A cleaning robot is lifted into its van by two points, and each point is a facing pair of these lugs. A strap eye 18 mm wide goes between the pair on an 8 mm pin. It pulls with 500 N, up to 30° from upright along the pin, and may lean on one lug alone.

Origin: midway between the pair, on the underside of the robot's 4 mm steel plate; y runs along the pin. A 3 mm plastic cover lies on the plate. At y = 11.5 there is a slot 43 x 9 mm in the plate and 40 x 6 mm in the cover. The plate has 9 mm holes at x = ±34, y = 34. The pin should lie 28 mm above the plate's underside.

The underside is constantly wet. 400 pieces a year.

The strap pulls upward, so I put the foot under the plate: the pull then presses it against steel, and the bolts only keep it from tipping and sliding. One L of 3 mm S235, laser-cut, folded and painted, is enough.

The upright is 33 mm wide, to pass the slots, with a round top and an 8.5 mm hole. The pair stands 20 mm apart inside, 2 mm more than the eye.

The slanting pull is 250 N sideways and 433 N up. If one lug takes it all, the stress where the bend meets the foot is (250 × 29.5 + 433 × 4.5) / (33 × 3² / 6) = 188 MPa, against a yield of 235.

The foot spreads to 94 mm and has two 9 mm holes for M8 bolts. The inside bend radius equals the sheet, 3 mm, and the foot begins where the bend ends, at the slot's edge, so it lies flat.

CAD program (build123d, mm):

```python
"""Clevis lug. Here z = 0 is the foot's underside, 3 mm below the underside of the plate."""

from build123d import *

CLEAR = {3: 3.4, 4: 4.5, 5: 5.5, 6: 6.6, 8: 9}
CLEVIS_BOLT = 34
CLEVIS_T = 3
CLEVIS_BEND_R = 3
CLEVIS_BASE = 94
LUG_W = 33
LUG_GAP = 20
LUG_HOLE = 8.5
LUG_HOLE_Z = 31
LUG_ROOT = LUG_GAP / 2 + CLEVIS_T + CLEVIS_BEND_R


def lug_foot():
    """Lies under the centre plate."""
    with BuildSketch() as foot:
        with Locations((0, LUG_ROOT)):
            RectangleRounded(CLEVIS_BASE, CLEVIS_BASE / 2 - LUG_ROOT, 6, align=(Align.CENTER, Align.MIN))
        with Locations((-CLEVIS_BOLT, CLEVIS_BOLT), (CLEVIS_BOLT, CLEVIS_BOLT)):
            Circle(CLEAR[8] / 2, mode=Mode.SUBTRACT)
    return foot.sketch


top = CLEVIS_T + CLEVIS_BEND_R
with BuildPart() as lug:
    with BuildSketch(Plane.XZ.offset(-LUG_ROOT)):
        Rectangle(LUG_W, CLEVIS_T, align=(Align.CENTER, Align.MIN))
    revolve(axis=Axis((0, LUG_ROOT, top), (-1, 0, 0)), revolution_arc=90)
    with BuildSketch(Plane.XZ.offset(-LUG_GAP / 2)):
        with Locations((0, top)):
            Rectangle(LUG_W, LUG_HOLE_Z - top, align=(Align.CENTER, Align.MIN))
        with Locations((0, LUG_HOLE_Z)):
            Circle(LUG_W / 2)
            Circle(LUG_HOLE / 2, mode=Mode.SUBTRACT)
    extrude(amount=-CLEVIS_T)
    extrude(lug_foot(), CLEVIS_T)

result = lug.part
```
